This part closes the stern end of an underwater thruster pod, holds its motor and shaft seals, and shields the propeller's blade tips. Distances run astern from the motor's mounting face, in mm.

- Motor: 24 across, centring boss 6.5 x 1.2, two M2.5 holes on a 17 circle, 4 mm shaft to 22.5. Its screws are self-sealing, M2.5 x 6, with heads 5 x 2.1.
- Seals: two, each 4 x 8 x 3, side by side.
- Pod: 33 collar with its face at 7.5. Its bore is 27.9 from 5.5 to 2.7, for a 25 x 2 O-ring, then 25.2. Two 2.9 tapping screws at 17.5 either side of the axis.
- Propeller: 40 across, from 10.8 to 24, its screw head to 25.6. It must draw water freely from ahead.

The ground is 25 below the axis and a basket 26 above. Thrust is 0.55 N; expect knocks, sun and pool water. 40,000 a year.

One moulding does all three jobs, so motor, seals and guard share one axis. ASA stands sun and pool water, and a two-plate mould suffices because everything draws along the shaft.

The motor screws to a 2 mm floor, centred by its boss. Behind the floor an 8 mm bore takes both lip seals. An annular pocket round the bore keeps the walls thin and gives the motor screws' heads their room. The pocket is open to the water and the screws' holes lead on into the pod, so only self-sealing screws keep the motor dry.

The spigot is 25 mm across where the O-ring sits, which squeezes the 2 mm cord to 1.45 mm, or by 27.5%. A step behind the ring pushes it home. The 2.5 mm flange bears on the pod's face and spreads into two ears for the screws.

Four 2 mm struts carry the guard ring and leave the water a way in ahead of it. Its 43.2 mm bore clears the blades by 1.6 mm, and it runs on to 27 mm, past the propeller's screw. At 47 mm across it stays 1.5 mm off the ground.

The model, in build123d:

```python
"""Tail cap. Carries the motor, both lip seals and, on four struts, the ring that guards the propeller; its spigot enters the pod through an O-ring."""

import math
from build123d import *

def tan(degrees):
    return math.tan(math.radians(degrees))


BASE = (Align.CENTER, Align.CENTER, Align.MIN)
WALL = 2.5
DRAFT = 1
CLEAR_D = 3.3
RING_GAP = 1.45
SPIGOT_PLAY = 0.2
LEAD_IN = 2
MOTOR_PILOT = 6.5
MOTOR_PCD = 17
POD_COLLAR = 33
POD_MOUTH = 7.5
POD_LUG_R = 17.5
LUG_D = 6.4
CAP_D, CAP_FLOOR, POD_SEAL = 25, 2, (4, 8, 3)  # a lip seal is shaft x outside x width; each shaft has two, with grease between their lips
GUARD_BORE, GUARD_D, GUARD_FROM, GUARD_TO, STRUTS, STRUT_T = 43.2, 47, 14, 27, 4, 2
STRUT_FOOT = POD_LUG_R + LUG_D / 2 + 0.1


def turned(*profile):
    """A solid of revolution about z from its (radius, z) corners."""
    with BuildPart() as part:
        with BuildSketch(Plane.XZ):
            Polygon(*profile, align=None)
        revolve(axis=Axis.Z)
    return part.part


def step_d(d):
    """The step of a spigot, behind its O-ring."""
    return d + 2 * RING_GAP - SPIGOT_PLAY


r, seal, top, step = CAP_D / 2, POD_SEAL[1] / 2, POD_MOUTH + WALL, step_d(CAP_D) / 2
ring, lean = GUARD_BORE / 2, (GUARD_TO - GUARD_FROM) * tan(DRAFT)
with BuildPart() as struts:
    with BuildSketch(Plane.XY.offset(POD_MOUTH)):
        with PolarLocations(POD_LUG_R + 1, STRUTS, start_angle=45):
            Rectangle(10, STRUT_T + 0.2)
    extrude(amount=GUARD_FROM + 3 - POD_MOUTH, taper=DRAFT)
    add(turned((step, POD_MOUTH), (STRUT_FOOT, POD_MOUTH), (ring, GUARD_FROM), (ring + 1, GUARD_FROM), (ring + 1, GUARD_FROM + 3), (ring - 0.5, GUARD_FROM + 3), (STRUT_FOOT - 1.6, GUARD_FROM + 1), (step + 1, top), (step, top)), mode=Mode.INTERSECT)
with BuildPart() as cap:
    with BuildSketch(Plane.XY.offset(POD_MOUTH)):
        Circle(POD_COLLAR / 2)
        SlotCenterToCenter(2 * POD_LUG_R, LUG_D, rotation=90)
        with GridLocations(0, 2 * POD_LUG_R, 1, 2):
            Circle(CLEAR_D / 2, mode=Mode.SUBTRACT)
    extrude(amount=WALL)
    add([turned((0, 0), (r - 0.45, 0), (r - 0.04, 0.8), (r + 0.01, POD_MOUTH - LEAD_IN), (step, POD_MOUTH - LEAD_IN), (step, POD_MOUTH), (0, POD_MOUTH)), struts.part,
         turned((ring, GUARD_FROM), (GUARD_D / 2, GUARD_FROM), (GUARD_D / 2 - lean, GUARD_TO), (ring + lean, GUARD_TO))])
    add([turned((0, 0), (MOTOR_PILOT / 2 + 0.08, 0), (MOTOR_PILOT / 2 + 0.15, CAP_FLOOR), (seal - 0.03, CAP_FLOOR), (seal + 0.03, CAP_FLOOR + 2 * POD_SEAL[2]), (seal + 0.4, top), (0, top)),
         turned((seal + 1.7, CAP_FLOOR), (r - 1.35, CAP_FLOOR), (r - 1.2, top), (seal + 1.55, top))], mode=Mode.SUBTRACT)
    with PolarLocations(MOTOR_PCD / 2, 2):
        Cylinder(1.35, CAP_FLOOR, align=BASE, mode=Mode.SUBTRACT)

result = cap.part
```
